- This part guides the floating rear bearing of a servo motor inside a die-cast aluminium end bell.
- Stations count rearward from the bell's front joint face.
- Bearing 608: 22 mm outside, 7 mm wide, from 2.2 to 9.2. It arrives from the front with the rotor, and its outer ring must slide under a 30 N spring, cold and hot.
- A cap closes the bell at 12. Its nose, 21.96 mm across, reaches forward to 10.25 inside the same bore.
- Room: 28 mm across, between 0 and 12.
- Radial load 38 N; temperature about 80 K above the room.
- Yearly need: 3,000.

A sliding fit only works if the play stays small and never closes. Cut in the aluminium, a 22 mm bore would gain about 0.018 mm at 80 K, more than doubling the play. A steel ring grows with the bearing, so I set the bore at 22.012 mm and it keeps about that play.

The ring is turned from free-cutting bar and cast into the bell. Its bore is cut afterwards, in one chucking with the bell's spigot, so the two bearings line up.

It runs from 1.7 to 11.8, which covers bearing, spring and cap nose and stays 0.2 mm below the cap's seat. The front edge has a 0.5 mm lead-in for the bearing, the rear one 0.3 mm for the nose. At 26 mm outside the wall is 2 mm. A groove 2 mm wide and 0.6 mm deep in the outside keys the ring into the casting and leaves 1.4 mm beneath it.

The part in FreeCAD (millimetres):

```python
"""Rear bearing seat."""

import FreeCAD as App
import Part
from FreeCAD import Vector

LEAD = 0.5  # lead-in chamfer
REAR_BEARING = (8, 12.5, 22, 7)
KEY_W = 2
KEY_DEEP = 0.6
REAR_KEY_Z = 6
REAR_SEAT_D, REAR_SEAT_Z, REAR_SEAT_L, REAR_SEAT_PLAY = 26, 1.7, 10.1, 0.012


def turned(profile):
    """The body of revolution of (diameter, z) corners."""
    points = [Vector(d / 2, 0, z) for d, z in profile]
    face = Part.Face(Part.makePolygon(points + points[:1]))
    return face.revolve(Vector(0, 0, 0), Vector(0, 0, 1), 360)


def key_groove(d, z):
    return turned([(d - 2 * KEY_DEEP, z), (d + 1, z), (d + 1, z + KEY_W), (d - 2 * KEY_DEEP, z + KEY_W)])


bore, top = REAR_BEARING[2] + REAR_SEAT_PLAY, REAR_SEAT_Z + REAR_SEAT_L
seat = turned([(bore + 2 * LEAD, REAR_SEAT_Z), (REAR_SEAT_D, REAR_SEAT_Z), (REAR_SEAT_D, top), (bore + 0.6, top), (bore, top - 0.3), (bore, REAR_SEAT_Z + LEAD)])
seat = seat.cut(key_groove(REAR_SEAT_D, REAR_KEY_Z))

result = seat
Part.show(result)
```
